A helicopter's flybar, a 4 mm steel rod with paddles, passes through a rocking block above the rotor. Control links must twist the rod from both sides of that block. Design the piece between links and rod.

Origin at the block's centre: x along the blades, y along the rod, z up.

- Spacers on the rod end at y = ±23.
- The rod has flats on top, 6 mm long, at y = ±26.5.
- Screw heads on the fixed hub reach x = ±15, and those on the block's links ±16.5.
- Control links bolt on with M2 ball screws at x = ±22, y = 0, z = 0. Their balls sit 4 mm further out. With the block level, the links slope down from there at 45 degrees, toward −y at x = 22 and toward +y at x = −22.
- Two other links run from (12, 15, 0) down to (22, 23, −36), and the same after half a turn about z.
- The piece twists 21.5 degrees each way about the rod.
- Link load: 20 N each way, once a turn at 1,375 rpm.

It spins outdoors with the rotor. Make 30 a year.

To reach both ends of the rod and both links, the piece becomes a closed frame round the block. It is milled from aluminium 7075-T6, underside first, and anodised.

The window is 36 by 46 mm. It clears the screw heads by 1.5 mm and meets the spacers, which place it along the rod. The end walls are 7 mm thick, with a 4.1 mm bore for the rod and an M3 set screw above each flat, so the rod can't slip round. The side rails are 4 mm thick and carry M2 threads for the links.

The frame runs from z = −4 to 5. The rails are cut back by 1.8 mm below, for the control links at full twist. Two opposite corners dip toward the other links, so they are relieved by 6 mm and keep 3 mm. Even as a simple 46 mm beam of 4 by 3 mm, a rail sees only 20 × 46 / 4 / 6 = 38 MPa.

CAD program (CadQuery, mm):

```python
"""Flybar cage."""

import cadquery as cq

FLYBAR_D = 4
CAGE_IN, CAGE_OUT, CAGE_T = (18, 23), (22, 30), 8
CAGE_RELIEF = (13, 7, 6)  # under the two corners that dip toward the block's links: from X, from Y, depth

SIDES = (-1, 1)
CAGE_SCREW = (CAGE_IN[1] + CAGE_OUT[1]) / 2

bottom = cq.Workplane("XY", origin=(0, 0, -CAGE_T / 2))

window = (
    cq.Workplane("XY")
    .rect(2 * CAGE_IN[0], 2 * CAGE_IN[1])
    .extrude(CAGE_T, both=True)
    .edges("|Z")
    .fillet(3.2)
)
cage = (
    bottom.rect(2 * CAGE_OUT[0], 2 * CAGE_OUT[1])
    .extrude(CAGE_T + 1)
    .edges("|Z")
    .fillet(9)
    .cut(window)
)

# room for the control links at full twist
links = (
    bottom.pushPoints([(s * CAGE_OUT[0], 0) for s in SIDES])
    .rect(14, 2 * CAGE_OUT[1] + 2)
    .extrude(1.8)
)
x, y, depth = CAGE_RELIEF
x_end, y_end = CAGE_OUT[0] + 1, CAGE_OUT[1] + 1
relief = (
    bottom.pushPoints([(s * (x + x_end) / 2, s * (y + y_end) / 2) for s in SIDES])
    .rect(x_end - x, y_end - y)
    .extrude(depth)
)
cage = cage.cut(links).cut(relief)

flybar = cq.Workplane("XZ").circle((FLYBAR_D + 0.1) / 2).extrude(40, both=True)
pivot = cq.Workplane("YZ").circle(2 / 2).extrude(40, both=True)
screws = (
    cq.Workplane("XY")
    .pushPoints([(0, s * CAGE_SCREW) for s in SIDES])
    .circle(3 / 2)
    .extrude(CAGE_T)
)

result = cage.cut(flybar).cut(pivot).cut(screws)
```
